Design the main chassis plate of a 1.7 kg round teaching robot, 300 a year, for indoor use. Positions are from its centre, nose towards −y. Seven M3 screws rise through it at (±70, 20), (±68, −10), (±31, −46) and (0, 63) to carry a circuit board 5 mm above. Four M3 screws at (±29, −39) and (±17, −67) hold the nose posts. The drive is removed often, by M3 screws from below at (±45.5, 24) and (±40, 66.5), with no access from above. A battery 58 wide and 51 long hangs underneath, centred at y −3.5, on a 25 mm strap. Board sockets 7 mm tall reach down over 17.5 × 13.3 mm at (±42, 11.25), and leads rise at x ±13 behind y 65. The 51 mm tyres, from x ±70.5 outwards, and 34 mm encoder discs, from x ±61.5, turn about an axle at y 47, 15.5 mm below the plate. The body may be 170 mm across.

Everything hangs from or stands on this plate, and the drive's screws need captive threads. That calls for ductile sheet that takes clinch nuts, so I use 1.5 mm steel DC01, laser-cut and powder coated. Acrylic would crack under the pressed nuts.

The outline is a 166 mm circle. Corners cut away beyond x ±56 and behind y 24.5 clear the encoder discs by 5.5 mm and the tyres' front by about 2 mm at plate height.

The sockets are taller than the 5 mm gap, so they come through two 20 × 15.5 mm windows. Two 17 mm notches at the rear pass the other leads and leave a tongue for the post at (0, 63). The strap runs through two 31 × 3 mm slots just ahead of and behind the battery.

Screw holes are 3.4 mm. The four clinch-nut holes are 4.2 mm, drilled after cutting and masked from the paint, because the nuts grip the bare edge.

The model, in build123d:

```python
"""Base plate."""

from build123d import *

SIDES = (1, -1)  # left, right


def paired(*points):
    """Each point and its mirror image in the robot's middle plane."""
    return [(side * x, y) for x, y in points for side in SIDES]


STEEL_T = 1.5  # chassis sheet
CLEAR = {2: 2.4, 2.5: 2.9, 3: 3.4}  # ISO 273 medium
CLINCH_HOLE = 4.2
BODY_D = 166  # the plate's round outline
SIDE_POST = (70, 20)
FLANK_POST = (68, -10)
FRONT_POST = (31, -46)
REAR_POST = (0, 63)
THROUGH_POSTS = [*paired(SIDE_POST, FLANK_POST, FRONT_POST), REAR_POST]  # threaded spacers lock their screws upright in the base plate, as studs for the main board
FOOT_SCREWS = [(45.5, 24), (40, 66.5)]  # from below into the base plate's clinch nuts, so that the drive drops out as one
WAIST_X, WAIST_Y = 56, 24.5  # cut-outs for the wheels
WINDOW_AT, WINDOW = (42, 11.25), (20, 15.5)  # for the plugs under the main board
REAR_SOCKET_X, NOTCH_W, NOTCH_Y = 13, 17, 63.5
PACK_L = 51
PACK_Y = -3.5
STRAP_W = 25
STRAP_SLOT = 3
NOSE_POSTS = paired((29, -39), (17, -67))

with BuildPart() as plate:
    with BuildSketch() as outline:
        Circle(BODY_D / 2)
        with Locations(*paired((WAIST_X + BODY_D / 4, WAIST_Y + BODY_D / 4))):
            Rectangle(BODY_D / 2, BODY_D / 2, mode=Mode.SUBTRACT)
        with Locations(*paired((REAR_SOCKET_X, NOTCH_Y + BODY_D / 4))):
            Rectangle(NOTCH_W, BODY_D / 2, mode=Mode.SUBTRACT)
        fillet([v for v in outline.vertices() if v.Y > 1], 1.5)
        with Locations(*paired(WINDOW_AT)):
            RectangleRounded(*WINDOW, 1.5, mode=Mode.SUBTRACT)
        with Locations((0, PACK_Y)), GridLocations(0, PACK_L + STRAP_SLOT, 1, 2):
            SlotOverall(STRAP_W + 2 * STRAP_SLOT, STRAP_SLOT, mode=Mode.SUBTRACT)
    extrude(amount=STEEL_T)
    with Locations(*THROUGH_POSTS, *NOSE_POSTS):
        Hole(CLEAR[3] / 2)
    with Locations(*paired(*FOOT_SCREWS)):
        Hole(CLINCH_HOLE / 2)

result = plate.part
```
